Behind a servo motor's twelve coils, flat copper bars join 24 wire ends. Design the carrier that holds the ends in place and the bars apart from the coils. We need 12,000 a year.

All positions are from the motor's axis; angles run anticlockwise, seen from behind, looking toward the coils.
- Wire ends, 1.54 mm thick, at radius 75.03 and 6.17 degrees, and at radius 73.34 and -12.50 degrees, both repeated every 30 degrees.
- It rests on twelve insulators, at 0 degrees and every 30 degrees on. Each is a straight wall 36 mm long, square to its radius, with its middle at radii 72.4 to 73.7.
- Four layers of copper and three insulating sheets make a stack 3.95 mm high. The sheets have a bore of 114.4 and need centring.
- Three ears 8 mm wide run inward at 115, 235 and 355 degrees; the lowest lies 1.05 mm above the stack's foot.
- A cover closes the stack 4.4 mm above its foot, with 2 mm pegs at radius 75.6 and 27, 147 and 267 degrees.
- Stay between radii 55 and 79.
- Soldering nearby; 155 °C in service.

Heat and soldering point to glass-filled PPS, and 27 small holes in a thin plate to moulding. The plate is 156 mm across and 1.2 mm thick. Its 24 holes are 1.75 mm, about 0.1 mm of play a side on the wire, so they place the ends for the copper that follows.

A rim of 114 mm outside diameter centres the sheets with 0.2 mm a side and shields the stack's inner edge. It stands 4.4 mm above the plate, so the cover rests on it and not on the copper. Three notches 9.5 mm wide let the ears through. They stop 0.8 mm above the plate, just under the lowest ear.

Plate and rim meet in radii of 0.6 mm on one side and 1.8 on the other, which keeps the wall even round the corner. Three 2.2 mm holes take the cover's pegs. The mould parts at the flat back, but in the bore it parts 1.8 mm higher, at the top of the larger radius, where the bore is narrowest. The mould's rear half forms that radius.

The part in CadQuery (millimetres):

```python
"""Connection ring. Carries the bars behind the coils; the coil ends pass its holes, the bars' ears its rim.

z = 0 is the plate's back, which rests on the insulators; the stack's foot is at z = 1.2."""

import math
import cadquery as cq

DRAFT = 1
CORE_DRAFT = 2
SLOTS = 12
WIRE_PITCH = 1.56
FIRST_ROW = 71.6
FIRST_LAYER = 8.07
LAYER_TURNS = (7, 7, 7, 7, 5, 5)
START_X = 74.6
END_Y = -FIRST_LAYER - (len(LAYER_TURNS) - 1) * WIRE_PITCH
START_R, START_ANGLE = math.hypot(START_X, FIRST_LAYER), math.degrees(math.atan2(FIRST_LAYER, START_X))
END_R, END_ANGLE = math.hypot(FIRST_ROW, END_Y), math.degrees(math.atan2(END_Y, FIRST_ROW))
TOOTH_ANGLE = 360 / SLOTS
RING_D, RING_BORE, RING_T, RIM_D, RIM_H = 156, 111, 1.2, 114, 4.4
RIM_BLEND, RIM_HEEL = RING_T / 2, 1.5 * RING_T  # radii inside and outside the corner of plate and rim
BAR_T = 0.8
RING_HOLE = 1.75
EAR_W = 8
EAR_ANGLE = 25
LID_FOOT_R = 75.6
LID_FOOT_ANGLE = 27
LID_PEG_D = 2
PHASE_TEETH = (7, 11, 3)


def lean(depth, angle=CORE_DRAFT):
    """How far a drafted wall leans over its depth."""
    return depth * math.tan(math.radians(angle))


points = [
    (RING_BORE / 2, 0),
    (RING_D / 2, 0),
    (RING_D / 2 - lean(RING_T), RING_T),
    (RIM_D / 2, RING_T),
    (RIM_D / 2 - lean(RIM_H, DRAFT), RING_T + RIM_H),
    (RING_BORE / 2 + lean(RING_T + RIM_H, DRAFT), RING_T + RIM_H),
]
section = (
    cq.Sketch()
    .polygon(points + points[:1])
    .vertices(cq.selectors.NearestToPointSelector((RING_BORE / 2, 0, 0)))
    .fillet(RIM_HEEL)
    .reset()
    .vertices(cq.selectors.NearestToPointSelector((RIM_D / 2, RING_T, 0)))
    .fillet(RIM_BLEND)
    .reset()
)
ring = cq.Workplane("XZ").placeSketch(section).revolve(360, (0, 0, 0), (0, 1, 0))

for radius, angle in ((START_R, START_ANGLE), (END_R, END_ANGLE)):
    ring = ring.cut(
        cq.Workplane("XY").polarArray(radius, angle, 360, SLOTS).circle(RING_HOLE / 2).extrude(RING_T)
    )
ring = ring.cut(
    cq.Workplane("XY")
    .polarArray(LID_FOOT_R, LID_FOOT_ANGLE, 360, len(PHASE_TEETH))
    .circle(LID_PEG_D / 2 + 0.1)
    .extrude(RING_T)
)
ring = ring.cut(
    cq.Workplane("XY")
    .workplane(offset=RING_T + RIM_H)
    .polarArray(RIM_D / 2, PHASE_TEETH[0] * TOOTH_ANGLE + EAR_ANGLE, 360, 3)
    .rect(8, EAR_W + 1.5)
    .extrude(BAR_T - RIM_H, taper=CORE_DRAFT)
)

result = ring
```
